Last gear and output shaft of a steering servo. Stall torque is 3.09 N m, with 124 N of side pull at the horn. Heights are from the gear deck, in mm.

- Driving pinion: module 0.5, 10 teeth, shift +0.4, 20°; centre distance 11.25; teeth from 3.4 to 7.65.
- Lower bearing 6x13x3.5, from 1.7; its inner ring sits on a fixed boss.
- Upper bearing 6x12x3, from 10.5; 6x0.5 O-ring above it, from 13.7 to 14.35.
- Room: R8.2 up to 3.1, then R9.2 up to 7.7. A wheel below tops out at 1.15. Another, from 7.65 to 10.15, comes within 4.0 of this axis.
- Fixed stops from 7.7 to 10.2, from R6.2 out to R9, meet a face 1.25 off centre at ±98° from neutral, which points away from the pinion.
- Sensor: 3 mm D shaft, 2.5 across the flat, tip at 7.0; at neutral the flat faces away from the pinion; it must enter one way only.
- Horn: 25-tooth V spline, 5.9 over 5.4, from 14.95 to 18.8; M3 screw.
- Greased; 5,000 a year.

Centres of 11.25 mm at module 0.5 call for 45 teeth in all, so this wheel has 35, with a shift of -0.4 to match the pinion. It is 18.1 mm across in the 18.4 mm room.

The tooth force is 3.09 / 0.00875 = 353 N on a 4 mm face, which takes case-hardened flanks. The blank is turned from 16MnCr5, hobbed, hardened and ground on its seats.

The lower bearing is pressed into a hub that reaches up inside the teeth, which saves height. Above the teeth a 7 mm collar passes the neighbouring wheel and carries the stop lug, 2.5 mm wide and out to R7.7. The sensor's slot lies off centre, so the D shaft can't enter turned round.

The spline is shaped and ends in a 5.3 mm groove. That is the weakest section, with the M3 thread inside it: 3.09 N m twists it at about 118 MPa.

The part in CadQuery (millimetres):

```python
"""Output gear. Hub, gear, stop lug, shaft and spline in one; heights count from the case's underside, so the gear deck is at z = 22.2."""

from math import acos, cos, pi, radians, sin, sqrt, tan
import cadquery as cq

SPLINE_TOP = 41
LEAD_IN = 0.2


class Teeth:
    def __init__(self, module, count, shift, backlash, angle=20):
        self.module, self.count, self.shift, self.backlash, self.angle = module, count, shift, backlash, angle
        self.pitch_d = module * count
        self.tip_d = self.pitch_d + 2 * module * (1 + shift)
        self.root_d = self.tip_d - 4.5 * module


OUTPUT_WHEEL = Teeth(0.5, 35, -0.4, 0.02)
PRESS = 0.02
END_PLAY = 0.1
BREAK = 0.1
OUTPUT_Z, OUTPUT_FACE = 25.6, 4
TRAIN_TOP = 32.4
BUSH_COLLAR = 0.2
CEILING = TRAIN_TOP + END_PLAY + BUSH_COLLAR
LUG_R, LUG_WIDE, LUG_TOP, LUG_CORNER, LUG_BLEND, LUG_FILLET = 7.7, 2.5, 32.1, 0.3, 3.1, 0.2  # the output gear's stop lug
UPPER_BEARING, UPPER_BEARING_Z = (6, 12, 3), CEILING  # MR126, static rating 295 N
LOWER_BEARING, HUB_Z, HUB_D = (6, 13, 3.5), 23.9, 15.5  # 618/6, static rating 440 N, in a hub under the teeth that clears the wheel below over the whole end play
LOWER_SEAT = LOWER_BEARING[1] - PRESS / 2
JOURNAL = UPPER_BEARING[0] - 0.01
RING = 0.9
RELIEF = 0.2
COLLAR_D = 7
SPLINE_TEETH, SPLINE_D, SPLINE_ROOT, SPLINE_ANGLE, SPLINE_FLAT = 25, 5.9, 5.4, 90, 0.1  # the V serration of the 25T servo horn standard
SPLINE_EDGE = 0.35
RUN_OUT_Z, RUN_OUT, RUN_OUT_D = 36.75, 0.4, 5.3  # the groove in which the serration ends
SPLINE_FOOT = RUN_OUT_Z + RUN_OUT
HORN_THREAD, HORN_PITCH, HORN_MOUTH = 3, 0.5, 3.6
HORN_DEPTH = 5.5
SOCKET_Z = HUB_Z + LOWER_BEARING[2] + RELIEF
SOCKET_LENGTH, SOCKET_DEPTH, SOCKET_GRIP = 4.6, 2, 0.04  # a slot for the potentiometer's D shaft, off centre so that it enters one way only
POT_SHAFT = 3
POT_FLAT = 2.5


def level(z):
    return cq.Workplane("XY", origin=(0, 0, z))


def turned(*outline):
    """A half section in the XZ plane, from (diameter, height) corners, turned about Z."""
    return cq.Workplane("XZ").polyline([(d / 2, z) for d, z in outline]).close().revolve(360, (0, 0, 0), (0, 1, 0))


def tapped(d, pitch, depth, run_out):
    """The room of a blind tapped hole that opens at z = 0 and runs down."""
    core, foot = d - pitch, -depth - run_out
    return turned((0, 0), (d, 0), (d, -depth), (core, -depth), (core, foot), (0, foot - core / 2 * tan(radians(20))))


def toothed(plane, teeth):
    """An involute gear's outline; the first tooth points along +x."""
    angle, pitch = radians(teeth.angle), 2 * pi / teeth.count
    base, root, tip = teeth.pitch_d / 2 * cos(angle), teeth.root_d / 2, teeth.tip_d / 2
    thick = teeth.module * (pi / 2 + 2 * teeth.shift * tan(angle)) - teeth.backlash
    foot = root + 0.3 * teeth.module  # where the round root meets the flank
    radii = [foot + (tip - foot) * k / 5 for k in range(6)]

    def polar(r, turn):
        return r * cos(turn), r * sin(turn)

    def flank(r, tooth, side):
        roll = acos(min(base / r, 1))
        return polar(r, tooth * pitch + side * (thick / teeth.pitch_d + tan(angle) - angle - tan(roll) + roll))

    outline = plane.moveTo(*flank(foot, 0, -1))
    for k in range(teeth.count):
        outline = (
            outline.spline([flank(r, k, -1) for r in radii[1:]], includeCurrent=True)
            .threePointArc(polar(tip, k * pitch), flank(tip, k, 1))
            .spline([flank(r, k, 1) for r in radii[-2::-1]], includeCurrent=True)
            .threePointArc(polar(root, (k + 0.5) * pitch), flank(foot, k + 1, -1))
        )
    return outline.close()


def socket_outline(margin=0.0):
    """The potentiometer's flat bears on the side toward +x, its round back on the other."""
    return (
        level(SOCKET_Z)
        .center((POT_FLAT - POT_SHAFT) / 2, 0)
        .slot2D(SOCKET_LENGTH + 2 * margin, POT_FLAT - SOCKET_GRIP + 2 * margin, 90)
    )


def serration(past=BREAK):
    """The corners of one V groove of the spline, which opens toward +x and reaches past the tips."""
    root, out = SPLINE_ROOT / 2, SPLINE_D / 2 + past
    mouth = SPLINE_FLAT / 2 + (out - root) * tan(radians(SPLINE_ANGLE / 2))
    return [(out, -mouth), (root, -SPLINE_FLAT / 2), (root, SPLINE_FLAT / 2), (out, mouth)]


face, seat_top, relief = OUTPUT_Z + OUTPUT_FACE, HUB_Z + LOWER_BEARING[2], LOWER_SEAT - 2 * RING

# The collar with the stop lug, which points along +x at neutral
lug_end = sqrt(LUG_R**2 - (LUG_WIDE / 2) ** 2)
deck = level(OUTPUT_Z).circle(LUG_R + 1).extrude(OUTPUT_FACE)
lug = (
    level(face)
    .moveTo(0, -LUG_WIDE / 2)
    .lineTo(lug_end, -LUG_WIDE / 2)
    .threePointArc((LUG_R, 0), (lug_end, LUG_WIDE / 2))
    .lineTo(0, LUG_WIDE / 2)
    .close()
    .extrude(LUG_TOP - face)
    .union(level(face).circle(COLLAR_D / 2).extrude(LUG_TOP - face))
)
lug = lug.edges("|Z").edges(">X").fillet(LUG_CORNER)
lug = lug.edges("|Z").edges("<X").fillet(LUG_BLEND)
lug = (
    deck.union(lug)
    .edges(cq.selectors.BoxSelector((-LUG_R - 0.5, -LUG_R - 0.5, face - 0.1), (LUG_R + 0.5, LUG_R + 0.5, face + 0.1), boundingbox=True))
    .fillet(LUG_FILLET)
    .cut(deck)
)

socket = socket_outline().extrude(SOCKET_DEPTH).union(socket_outline(LEAD_IN).extrude(LEAD_IN, taper=45))

gear = turned(
    (0, HUB_Z), (HUB_D - 2 * BREAK, HUB_Z), (HUB_D, HUB_Z + BREAK), (HUB_D, face), (COLLAR_D, face), (COLLAR_D, UPPER_BEARING_Z),
    (JOURNAL, UPPER_BEARING_Z), (JOURNAL, RUN_OUT_Z - BREAK), (JOURNAL - 2 * BREAK, RUN_OUT_Z), (RUN_OUT_D, RUN_OUT_Z), (RUN_OUT_D, SPLINE_FOOT),
    (SPLINE_D, SPLINE_FOOT), (SPLINE_D, SPLINE_TOP - SPLINE_EDGE), (SPLINE_D - 2 * SPLINE_EDGE, SPLINE_TOP), (0, SPLINE_TOP),
)
groove = level(SPLINE_FOOT).polyline(serration()).close().extrude(SPLINE_TOP - SPLINE_FOOT)
for k in range(SPLINE_TEETH):
    gear = gear.cut(groove.rotate((0, 0, 0), (0, 0, 1), k * 360 / SPLINE_TEETH))
gear = gear.cut(tapped(HORN_THREAD, HORN_PITCH, HORN_DEPTH, 3 * HORN_PITCH).translate((0, 0, SPLINE_TOP)))
mouth_foot = SPLINE_TOP - (HORN_MOUTH - HORN_THREAD) / 2
gear = gear.cut(turned((0, mouth_foot), (HORN_THREAD, mouth_foot), (HORN_MOUTH, SPLINE_TOP), (0, SPLINE_TOP)))

# Teeth, stop lug, seat of the lower bearing and socket of the potentiometer's shaft
seat = turned(
    (0, HUB_Z), (LOWER_SEAT + 2 * LEAD_IN, HUB_Z), (LOWER_SEAT, HUB_Z + LEAD_IN), (LOWER_SEAT, seat_top),
    (relief, seat_top), (relief, SOCKET_Z), (0, SOCKET_Z),
)
result = (
    gear.union(toothed(level(OUTPUT_Z), OUTPUT_WHEEL).extrude(OUTPUT_FACE))
    .union(lug)
    .cut(seat)
    .cut(socket)
)
```
